This is the main longitudinal member under one guide rail of a robot track, built in welded sections 2,080 mm long and stress-relieved; 600 are needed a year. Measured from its underside, 80 × 160 mm cross tubes meet its inner side from 20 to 180 mm up, foot gussets hold the underside and the lowest 50 mm of the outer side every 1,100 mm, and on half of the beams a 20 mm thick rack bar is welded to the outer side from 146 mm up. A 23 mm plate closes each end, flush with the top and the underside; it stands out 50 mm on the inner side, and 70 mm on the outer side from 20 to 145 mm up, and is flush with the rest of the outer side. A 70 mm wide rail pad runs along the top and on over those plates, and there is room for 220 mm of height and 140 mm of width; the worst load is 53 kN downward between two feet, in a hall with coolant mist.

The member must carry 53 kN over 1,100 mm and resist the twist from a rack bar on its outer side. A closed section does both, so I use S235 box tube, 200 high, 120 wide and 8 mm thick, sawn to 2,034 mm: 2,080 less two 23 mm end plates.

As a simple beam with the load at mid-span it sees 53 × 1.1 / 4 = 14.6 kN·m. Its section modulus is about 244 cm³, so the stress is 60 MPa. The deflection is about 0.3 mm.

The rail pad runs on over the end plates, so the tube's top has to lie flush with them. That leaves no ledge for a fillet weld. The ends of the top and bottom walls are therefore bevelled 6 mm at 45 degrees, which leaves a 2 mm land for the root. From 20 to 145 mm up the side walls stay square, for fillets on the plates' ledges. But above and below that the outer side has no ledge either: left square, about 40 mm of its straight wall at the top and 4 mm at the foot would have room for neither a fillet nor a filled seam. So the side walls have the same 6 mm bevel there, at both ends. Both sides have it, so that one beam serves left and right; on the inner side the weld fills it under the fillet. On the outer side the weld is dressed flush before the rack bar is laid over it. The tube has no holes; its end plates have to vent it in the furnace.

The model, in build123d:

```python
"""Beam. Its top and bottom walls lie flush with the end plates (FLANGE_T thick), and are bevelled for their welds.
So are its side walls above and below the plates' outer ears.
It lies along x, with the origin at its middle, 100 above the underside."""

from build123d import *

SECTION = 2080
BEAM_W = 120
BEAM_H = 200
BEAM_WALL = 8
BEAM_R = 16
FLANGE_T = 23
BEAM_L = SECTION - 2 * FLANGE_T
TUBE_BEVEL = 6
PLATE_EAR = (20, 145)  # from the underside; only here do the end plates leave a ledge on the outer side
SIDES = (-1, 1)


def weld_bevels(plane, w, size, length):
    """Bevels both edges of a face, w wide, of the piece that is being built; the face lies at the plane's y = 0, with the metal above it."""
    for side in SIDES:
        corner = Wire.make_polygon([(side * w / 2, 0), (side * (w / 2 - size), 0), (side * w / 2, size)])
        add(plane.offset(-length / 2) * Solid.extrude(Face(corner), (0, 0, length)), mode=Mode.SUBTRACT)


def box_tube(w, h, wall, r, length):
    with BuildPart() as tube:
        with BuildSketch(Plane.YZ) as section:
            RectangleRounded(w, h, r)
            RectangleRounded(w - 2 * wall, h - 2 * wall, r - wall, mode=Mode.SUBTRACT)
        extrude(section.sketch, amount=length / 2, both=True)
    return tube.part


with BuildPart() as beam:
    add(box_tube(BEAM_W, BEAM_H, BEAM_WALL, BEAM_R, BEAM_L))
    for side in SIDES:
        weld_bevels(Plane((0, 0, side * BEAM_H / 2), x_dir=(1, 0, 0), z_dir=(0, side, 0)), BEAM_L, TUBE_BEVEL, BEAM_W)
        for low, high in ((0, PLATE_EAR[0]), (PLATE_EAR[1], BEAM_H)):  # on both sides, so that one beam serves left and right
            weld_bevels(Plane((0, side * BEAM_W / 2, (low + high - BEAM_H) / 2), x_dir=(1, 0, 0), z_dir=(0, 0, -side)), BEAM_L, TUBE_BEVEL, high - low)

result = beam.part
```
